Design the piece between an air motor and the lid of an oil tank. Datum: lid's top face on the shaft's axis, z up.

From below, a bearing housing's spigot, 47.97 mm in diameter, rises through a 50 mm hole to z = 11.5. It locates the pump's shaft, whose socket takes the motor's shaft, so both must line up. Three flush screw heads lie in the lid at radius 48. The lid has M8 threads at (±52, ±52).

The motor has an IEC 71 B14 face: a 70 mm spigot 2.5 mm long, and four M6 threads on an 85 mm circle at 45 degrees. It weighs 4 kg and can give up to 11.5 Nm. Its spigot must clear the housing's.

Oil splashes below, and none may leak out past the screws. Motor and flange must lift off from outside. 500 a year.

Alignment decides the process. Two registers, 48 mm for the housing's spigot and 70 mm for the motor's, are turned in one chucking, so the two shafts share an axis. The height follows from the spigots: 11.5 mm for one, 2.5 mm for the other and 1 mm between them make 15 mm.

The motor's screws come from below, with their heads sunk 7 mm so that the flange lies flat; 8 mm of metal remains under them. Four 9 mm holes take the M8 bolts into the lid, and undoing these frees motor and flange together.

Oil could creep up by the housing's spigot, the flush screws or the lid's threads. An O-ring of 56 mm seals round the spigot, and one of 160 mm encloses all the screws. The bolts need sealing washers; the motor's screws rely on their tight heads. The outer ring's groove sets the diameter at 168 mm.

Torque and weight are small, so aluminium 6061-T6, anodised against weather, is enough.

CAD program (FreeCAD, mm):

```python
"""Motor flange."""

import math

import FreeCAD as App
import Part
from FreeCAD import Vector


def four(x, y):
    return [Vector(x, y, 0), Vector(-x, y, 0), Vector(-x, -y, 0), Vector(x, -y, 0)]


GROOVE_2, GROOVE_15 = 1.5, 1.15  # depth of face grooves for O-ring cords of 2 and 1.5
FLANGE_D = 168
FLANGE_T = 15
BOLTS = four(52, 52)
SPIGOT_D = 70
SPIGOT_H = 2.5
MOTOR_PCD = 85
MOTOR_SINK = 7
FLANGE_GROOVE_D, FLANGE_GROOVE_W = 161.5, 2  # O-ring 160 x 1.5, outside the bolts
CENTRE_D = 48
REGISTER = FLANGE_T - SPIGOT_H - 0.5
FLANGE_BORE = [(60, 0), (60, GROOVE_2), (CENTRE_D, GROOVE_2), (CENTRE_D, REGISTER), (SPIGOT_D, REGISTER), (SPIGOT_D, FLANGE_T)]  # O-ring 56 x 2, two registers


def hollow(corners):
    """Revolves an outline of (diameter, z) corners, closed along the axis."""
    outline = [(0, corners[0][1]), *corners, (0, corners[-1][1])]
    points = [Vector(d / 2, 0, z) for d, z in outline]
    face = Part.Face(Part.makePolygon(points + points[:1]))
    return face.revolve(Vector(0, 0, 0), Vector(0, 0, 1), 360)


def ring(bore, outside, length):
    return Part.makeCylinder(outside / 2, length).cut(Part.makeCylinder(bore / 2, length))


disc = Part.makeCylinder(FLANGE_D / 2, FLANGE_T)
rims = [edge for edge in disc.Edges if isinstance(edge.Curve, Part.Circle)]
flange = disc.makeChamfer(1, rims)

cuts = [
    hollow(FLANGE_BORE),
    ring(FLANGE_GROOVE_D - FLANGE_GROOVE_W, FLANGE_GROOVE_D + FLANGE_GROOVE_W, GROOVE_15),
]
for point in BOLTS:
    cuts.append(Part.makeCylinder(9 / 2, FLANGE_T, point))

motor_xy = MOTOR_PCD / 2 * math.cos(math.radians(45))
for point in four(motor_xy, motor_xy):
    cuts.append(Part.makeCylinder(6.6 / 2, FLANGE_T, point))
    cuts.append(Part.makeCylinder(11 / 2, MOTOR_SINK, point))

result = flange
for tool in cuts:
    result = result.cut(tool)
result = result.removeSplitter()

Part.show(result)
```
